If a robot's shoulder runs away, something under the arm has to hit the crush buffers on the base. That is your part. Expect up to 24 kN, from either side.

Take the shoulder axis and the base's top face as datum. The two buffers are 13 mm wide, centred at radius 79.5 mm, and stand from 0 to 13 mm high. A 6 mm screw hole opens in each striking face. Those faces lie on radial lines, 35° to either side of straight back. Contact must come when the arm has turned 132° from straight ahead.

The arm's underside passes at 17 mm. It has a pocket for your part with its floor at 23 mm, and in that floor two M8 threads at radius 81.5 mm, 12° apart about the arm's centreline. The arm is an A356 casting, heat treated to T6. The reducer fills everything inside radius 71 mm. We make 400 robots a year, for dry indoor use.

The contact angle fixes the length: 180 - 132 - 35 = 13° to each side of the centreline, so the piece spans 26°. Its ends are radial, like the buffers' faces, and meet them squarely.

It reaches from radius 72.5 to 90.5 mm, which clears the reducer and covers the buffer's width, but for 1.5 mm at a rounded corner. At 21 mm high it hangs from the pocket's floor to 2 mm above the base, and meets 11 mm of the buffer's 13. The contact area is 11 x 11.5 less the screw hole, about 98 mm², so 24 kN gives at most about 240 MPa. Cast aluminium would dent at that, and 6061-T6 would be close to its yield. C45 holds it, milled from bar and zinc plated against rust.

Six millimetres of the height sit in the pocket, whose end walls take most of the push. Each offers 6 x 14 = 84 mm² between the rounded corners, so all 24 kN would put 286 MPa on the casting and dent it. The two M8 screws must therefore be class 12.9, tightened to 25 kN each. At a friction of 0.15 they hold 7.5 kN, and the other 16.5 kN gives 196 MPa. A wall with solid metal behind it bears about 1.5 times the casting's yield of 165 MPa, or 250 MPa, so it holds. The screws are sunk 8.5 mm deep, so their heads stay 0.5 mm inside. Corners of R2 suit a pocket cut with an end mill.

The part in FreeCAD (millimetres):

```python
"""Shoulder striker, drawn upside down: z = 0 is the pocket's floor, 23 mm above the base, and z points down to the base.

The shoulder axis is z, and +x is the arm's centreline, straight ahead.
"""

import math
import FreeCAD as App
import Part
from FreeCAD import Vector

CLEAR = {3: 3.4, 4: 4.5, 5: 5.5, 6: 6.6, 8: 9}
COUNTERBORE = {3: 6, 4: 7.5, 5: 9.5, 6: 10.5, 8: 13.5}
STOP_RADIUS = 81.5
STOP_WIDTH = 18
STOP_HEIGHT = 21
STOP_ANGLE = 26  # the striker's angle, in degrees
STOP_SCREW = 8
STOP_PITCH = 12  # its screws' pitch, in degrees
STOP_CORNER = 2
STOP_HEAD_SINK = 0.5


def polar(radius, degrees, z=0):
    return Vector(radius * math.cos(math.radians(degrees)), radius * math.sin(math.radians(degrees)), z)


def sector(inner, outer, angle, height, radius):
    """Part of a ring, about +x, with its upright edges rounded."""
    half = angle / 2
    near = Part.Arc(polar(inner, -half), polar(inner, 0), polar(inner, half)).toShape()
    far = Part.Arc(polar(outer, half), polar(outer, 0), polar(outer, -half)).toShape()
    ends = [Part.makeLine(polar(inner, half), polar(outer, half)),
            Part.makeLine(polar(outer, -half), polar(inner, -half))]
    solid = Part.Face(Part.Wire([near, ends[0], far, ends[1]])).extrude(Vector(0, 0, height))
    upright = [e for e in solid.Edges if e.BoundBox.ZLength > height / 2]
    return solid.makeFillet(radius, upright)


block = sector(STOP_RADIUS - STOP_WIDTH / 2, STOP_RADIUS + STOP_WIDTH / 2, STOP_ANGLE, STOP_HEIGHT, STOP_CORNER)

head_depth = STOP_SCREW + STOP_HEAD_SINK
for side in (-1, 1):
    degrees = side * STOP_PITCH / 2
    hole = Part.makeCylinder(CLEAR[STOP_SCREW] / 2, STOP_HEIGHT + 2, polar(STOP_RADIUS, degrees, -1))
    head = Part.makeCylinder(COUNTERBORE[STOP_SCREW] / 2, head_depth + 1,
                             polar(STOP_RADIUS, degrees, STOP_HEIGHT - head_depth))
    block = block.cut(hole).cut(head)

result = block
Part.show(result)
```
